We need the right-hand side plate for the front half of a wooden toy, 50,000 a year. It carries a gearmotor, a hinge and an axle.

Datum: hinge centre, u toward the axle, v up.
- Hinge rod, 2 mm, turning: (0, 0).
- Axle, 2 mm, turning: (90, -8.5); spare position at v = +8.5.
- The gearmotor lies flat on the inner face. Shaft journal, 7 mm: (29, 0). Locating peg, 4 mm across and 1.4 high: (40.25, 0). Two M3 bolts: (49.5, ±8.75).
- A strap hook stands 0.7 mm proud of the gearmotor, from u = 58.8 to 61.8, 4.4 wide about v = 0.
- A craft stem with 6 mm pile threads through at (5.5, 8); spare at v = -8.

Moving parts pass 2.5 mm outside the gearmotor's face. The hinge loads the plate with up to 18 N. Indoor use. It snaps out of a flat kit board.

The plate is a flat pattern of holes, so I laser-cut it from 2 mm plywood. That leaves 0.5 mm to the moving parts outside and needs no tool. At the hinge, 18 N on 2 × 2 mm of wood is 4.5 MPa, so the hole itself can be the bearing.

- Rod holes are 2.2 mm, for free turning.
- The body is 23 mm wide, round at the hinge and square beyond the axle.
- The bolts sit near the edges, where a straight side would leave 1.15 mm of wood. Round ears of 3.8 mm radius leave 2.2 mm around the 3.2 mm holes.
- The shaft hole is 8 mm and clears the journal by 0.5 mm all round.
- The peg hole is 4.2 mm and locates the gearmotor.
- A 4.5 × 6.5 mm window clears the hook, so the plate lies flat.
- Stem holes are 2.6 mm, which squeezes the pile.
- Five stubs, 0.2 mm high, mark the bridges to the board.

The part in build123d (millimetres):

```python
"""Right front plate."""

from build123d import *

ROD_D = 2  # toy shaft wire
RUN_HOLE = ROD_D + 0.2
SHAFT_U = 29  # body hinge to gearbox shaft
FRONT_AXLE_U = 90
AXLE_V = -8.5
PLY = 2
PLATE_W = 23
NOSE = 5  # beyond the body hinge
TAIL = 3.5  # beyond the axle
CORNER_R = 2
EAR_R = 3.8
BOLT_HOLE = 3.2
SHAFT_HOLE = 8
PEG_HOLE = 4.2  # takes the gearmotor's peg
WINDOW_U = 58
HOOK_WINDOW = (4.5, 6.5)
STALK_HOLE = 2.6
STALK_HOLE_AT = (5.5, 8)
STUB = (1, 0.2)  # width and height of what is left of a bridge to the kit's board; cut with the outline
FRONT_STUB_US = (25, 76)
MOUNT_AT = (20.5, 8.75)  # TT pattern: two M3 holes 17.5 apart
PEG_AT = 11.25


def both_sides(x, y, z=0):
    return (x, y, z), (x, -y, z)


def stubs(width, places):
    """On both long edges of a piece of that width."""
    with BuildSketch() as marks:
        with Locations(*[at for u in places for at in both_sides(u, width / 2)]):
            Rectangle(STUB[0], 2 * STUB[1])
    return marks.sketch


def plate_outline(axle_u, stub_us):
    """A frame plate: round at the body hinge, square beyond the axle."""
    with BuildSketch() as outline:
        with Locations((PLATE_W / 2 - NOSE, 0)):
            Rectangle(axle_u + TAIL + NOSE - PLATE_W / 2, PLATE_W, align=(Align.MIN, Align.CENTER))
            Circle(PLATE_W / 2)
        fillet(outline.vertices().group_by(Axis.X)[-1], CORNER_R)
        add(stubs(PLATE_W, stub_us))
        with Locations((axle_u + TAIL, 0)):
            Rectangle(2 * STUB[1], STUB[0])
        with Locations((0, 0), (axle_u, AXLE_V)):
            Circle(RUN_HOLE / 2, mode=Mode.SUBTRACT)
    return outline.sketch


def front_outline():
    """What both front plates share."""
    with BuildSketch() as outline:
        add(plate_outline(FRONT_AXLE_U, FRONT_STUB_US))
        with Locations(*both_sides(SHAFT_U + MOUNT_AT[0], MOUNT_AT[1])):
            Circle(EAR_R)
            Circle(BOLT_HOLE / 2, mode=Mode.SUBTRACT)
        with Locations((SHAFT_U, 0)):
            Circle(SHAFT_HOLE / 2, mode=Mode.SUBTRACT)
        with Locations((FRONT_AXLE_U, -AXLE_V)):  # spare axle hole
            Circle(RUN_HOLE / 2, mode=Mode.SUBTRACT)
        with Locations(*both_sides(*STALK_HOLE_AT)):  # the lower one is spare
            Circle(STALK_HOLE / 2, mode=Mode.SUBTRACT)
    return outline.sketch


with BuildPart() as plate:
    with BuildSketch():
        add(front_outline())
        with Locations((SHAFT_U + PEG_AT, 0)):
            Circle(PEG_HOLE / 2, mode=Mode.SUBTRACT)
        with Locations((WINDOW_U, 0)):  # clears the strap's hook
            Rectangle(*HOOK_WINDOW, align=(Align.MIN, Align.CENTER), mode=Mode.SUBTRACT)
    extrude(amount=PLY)

result = plate.part
```
